- A 45 kg battery slides in from the rear over a flat steel floor 2 mm thick. A pair of these, one each side, guides it and holds it down.
- Battery: 410 mm long, body 290 mm wide. Along each side runs a skid 24 mm wide and 21 mm high, level with the floor.
- Datum: the battery's centreline and the floor's top face.
- Loads: 150 N sideways on a 20° slope; 900 N upward in a jolt, shared by the pair.
- The battery must slide by hand when the floor is dirty.
- The floor belongs to a welded tub that is coated as a whole.
- Yearly need: 400.

The skid needs a wall beside it and a lip above it, which is what an angle gives. I take 30 × 20 × 3 mm rolled angle in S235, sawn square to the battery's 410 mm, and weld it upside down to the floor, with the longer leg upright. The sawn ends are deburred, for the sake of hands, skid and coating. No other work is needed.

Its upright leg stands 2.5 mm outside the skid. The upper leg's underside is 27 mm above the floor, 6 mm over the skid, and reaches inward to 154.5 mm from the centreline. It covers 14.5 mm of the skid and clears the battery's body by 9.5 mm.

With a 25 × 25 × 3 mm angle set 0.5 mm from the skid, the battery wouldn't go in. Rolled angle of that size has a root radius of about 3.5 mm. At the skid's top, 1 mm under the lip, the root would stand 3.5 − √(3.5² − 2.5²) = 1.05 mm in from the upright, and foul the skid's square edge by 0.55 mm a side. The 30 mm upright lifts the root out of the way: its radius is about 4 mm, and it ends 2 mm above the skid.

Nor would the battery slide on a dirty floor: with the lip only 1 mm over the skid, coarser grit underneath jams it. With 6 mm above the skid and 2.5 mm beside it, grit of 2 mm can pass. Once the battery is in, two bolts through the floor, 55 mm from its rear end, hold that end down. In a jolt the front end can rise 6 mm before the lips catch it.

The jolt's 900 N act at the battery's middle, 150 mm ahead of the bolts, and the lips catch its front end, 355 mm ahead of them: 900 × 150 / 355 = 380 N, or 190 N a lip. That presses on the lip's front end, about 10 mm from the upright, and spreads over some 10 mm of its length: 1,900 N mm over 10 × 3² / 6 = 15 mm³ is 127 MPa, against S235's yield point of 235 MPa. An angle 2 mm thick would bend there, at 285 MPa. The rail is coated together with the tub.

The part in CadQuery (millimetres):

```python
"""Battery rail, drawn upside down: x runs along it from its middle, y from the upright's outer face towards the battery, z down from the lip's top face."""

import cadquery as cq

ANGLE, ROOT_R = (20, 30, 3), 4  # lip, upright and thickness; the upright is tall enough to keep the root above the skid
BATTERY_SIZE = (410, 290, 215)

width, height, wall = ANGLE

result = (
    cq.Workplane("YZ")
    .moveTo(0, 0)
    .lineTo(width, 0)
    .lineTo(width, wall)
    .lineTo(wall + ROOT_R, wall)
    .tangentArcPoint((wall, wall + ROOT_R), relative=False)
    .lineTo(wall, height)
    .lineTo(0, height)
    .close()
    .extrude(BATTERY_SIZE[0] / 2, both=True)
)
```
